Under the perforated top of a welding table, lengthwise ribs keep the plate flat and pass its load to the legs; 600 are needed a year. Take mid-length and the underside of the box as datum. The top's lower face is at 142.4 mm, with slots 38.5 × 10.35 mm every 304.8 mm. At these seven stations 10 mm cross ribs pass through, solid above 71.7 mm and already in place when this rib is lowered on with the top lying face down. End walls stand at ±1,209.2 mm, with slots 10.35 mm wide and 25 mm high centred at heights of 22.2 and 120.2 mm. Leg plates 10 mm thick, flush with the underside, push up through lugs 19 mm wide, 117.5 mm either side of ±152.4 and ±1,066.8 mm; a leg brings up to 9.7 kN, shared with the other walls. Hands and clamps must pass through, and one rib may weigh 16 kg.

The upper edge sets the table's flatness, and a laser cuts it straight in 10 mm S355 without machining.

Half-depth slots open at that edge to let the cross ribs in. They go down to 70.7 mm, 1 mm below the cross ribs' solid part, so the edge seats on the top before the slots bottom. Their mouths flare by 1.5 mm a side as a lead-in.

A solid rib would weigh about 27 kg. Eight windows of 229 × 92 mm bring it to 13.6 kg and let a hand through. They leave 25 mm of steel above and below, but only 17 mm where a leg plate's notch reaches under a window's end, and their corners have a radius of 19 mm.

Top tabs 9 mm high locate the plate. The end tabs have a pocket 7 mm deep for the weld. The leg plates' lugs bear in notches 21 mm wide and 10 mm deep.

The model, in build123d:

```python
"""Long rib."""

from build123d import *

IN = 25.4
LENGTH = 96 * IN
BOX_DEPTH = 6 * IN
PLATE = 10  # top, aprons, ribs, mounting and end plates: levelled coil plate within 0.3, the stock nearest 3/8 in
BAY = 12 * IN  # rib pitch
PLAY, STOCK_PLAY = 0.5, 0.35  # of a tab in its slot: between cut edges, and across the plate
LEAD_IN = 1.5  # chamfers on the tabs' tips and at the mouths of the crossing slots
TOP_TAB = 38  # tabs of aprons and ribs in the top
TAB_SINK = 1  # tabs end under the working faces
END_TAB, END_TAB_SPAN = 19, 98  # tabs of the ribs in the aprons, and corner fingers
WELD_POCKET = 7  # in the tip of each rib tab in the aprons
WINDOW_L, WINDOW_H, WINDOW_R = 229, 92, 19  # clamp windows in the ribs
MOUNT_TAB = 10 * IN
LUG_W, ROOT_GAP = 19, 1  # a mounting plate's lugs bear in notches of the ribs, and its edges stand clear for the weld
BAYS_X = round(LENGTH / BAY)
WEB = BOX_DEPTH - PLATE  # height of aprons and ribs
SLOT = PLATE + STOCK_PLAY
TAB_H = PLATE - TAB_SINK
LEG_X = (LENGTH - BAY) / 2
LUG_SPAN = MOUNT_TAB - LUG_W


def tab(length, width):
    """A tab with lead-ins at its corners, about its middle; its root is sunk in the plate."""
    with BuildSketch() as face:
        Rectangle(length, width)
        chamfer(face.vertices(), LEAD_IN)
    return face.sketch


def rib_face(bays, slotted_edge, leg_bays):
    """A rib about its middle; its half-depth slots open at the upper (1) or lower (-1) edge, and it is notched in the legs' bays."""
    span = bays * BAY - 2 * PLATE
    mouth = WEB / 2 + TAB_H if slotted_edge > 0 else -WEB / 2
    with BuildSketch() as face:
        Rectangle(span, WEB)
        with Locations((0, WEB / 2)), GridLocations(BAY, 0, bays - 1, 1):
            add(tab(TOP_TAB, 2 * TAB_H))
        with GridLocations(span, END_TAB_SPAN, 2, 2):
            add(tab(2 * TAB_H, END_TAB))
        with GridLocations(span + 2 * TAB_H, END_TAB_SPAN, 2, 2):
            SlotOverall(2 * WELD_POCKET, WELD_POCKET, mode=Mode.SUBTRACT)
        with Locations((0, slotted_edge * WEB)), GridLocations(BAY, 0, bays - 1, 1):  # crossing slots
            Rectangle(SLOT, 2 * (WEB + PLAY), mode=Mode.SUBTRACT)
        with Locations((0, mouth)), GridLocations(BAY, 0, bays - 1, 1):  # their flared mouths
            RegularPolygon(SLOT / 2 + LEAD_IN, 4, mode=Mode.SUBTRACT)
        with Locations(*[(side * x, -WEB / 2) for x in leg_bays for side in (-1, 1)]), GridLocations(LUG_SPAN, 0, 2, 1):
            Rectangle(LUG_W + 2 * ROOT_GAP, 2 * PLATE, mode=Mode.SUBTRACT)
        with GridLocations(BAY, 0, bays, 1):
            RectangleRounded(WINDOW_L, WINDOW_H, WINDOW_R, mode=Mode.SUBTRACT)
    return face.sketch


with BuildPart() as rib:
    extrude(rib_face(BAYS_X, 1, [BAY / 2, LEG_X]), amount=PLATE)

result = rib.part
```
